- Dark pane in the front of an indoor robot. It hides a depth camera and shields its case, while the camera looks out.
- It is fixed from behind against the rim of an opening that measures 89 × 14 mm at the seat. The rim is 3 mm wide below, wider above, and 2.3 to 3.2 mm at the ends. Datum: that opening's centre.
- Behind the seat there is room up to 13 mm above the centre and 50 mm to each side.
- The camera's front face is 3 mm behind the seat. It has four optics, 9 mm across, at ±17 and ±34 mm on the centre line. They have a wide view, and most work in infrared. Nothing may blur or mirror their picture.
- Knocks from shoes and trolleys; wiped with household cleaner.
- Needed: 1,000 a year.

Any pane in front of the optics could reflect the camera's own infrared light. So I cut a 10 mm port for each, which leaves 0.5 mm round a 9 mm lens. The price is that splashes can reach the lenses.

The sheet is black polycarbonate that passes infrared. It looks closed from outside, and where a wide view grazes a port's rim, infrared still gets through. Polycarbonate also takes kicks without splintering.

At 1.5 mm it leaves nearly 1.5 mm to the camera, so a blow can bend the pane a little before it touches.

The outline is 96 × 20 mm with 4 mm corners. That overlaps the opening by 3.5 mm at the ends and 3 mm above and below, which gives a bond all round and stays inside the room. At the ends the pane reaches past the rim, so the bond there is only 2.3 to 3.2 mm wide. A flat shape with four holes is milled from sheet with a sharp cutter. A laser would brown polycarbonate's edges, which black hides, but its heat also leaves stress in them, and household cleaner can then start cracks there.

The model, in OpenSCAD:

```openscad
// Sensor window.

$fn = 96;

WINDOW_W = 90;
WINDOW_H = 15;
WINDOW_R = 4;
PANE_T = 1.5;
LENSES_X = [-34, -17, 17, 34];
PORT_D = 10;

eps = 0.01;

module pane_outline() {
    offset(r = WINDOW_R)
        square([WINDOW_W + 6 - 2 * WINDOW_R, WINDOW_H + 5 - 2 * WINDOW_R], center = true);
}

module sensor_window() {
    difference() {
        linear_extrude(PANE_T)
            pane_outline();
        for (x = LENSES_X)
            translate([x, 0, -eps])
                cylinder(d = PORT_D, h = PANE_T + 2 * eps);
    }
}

sensor_window();
```
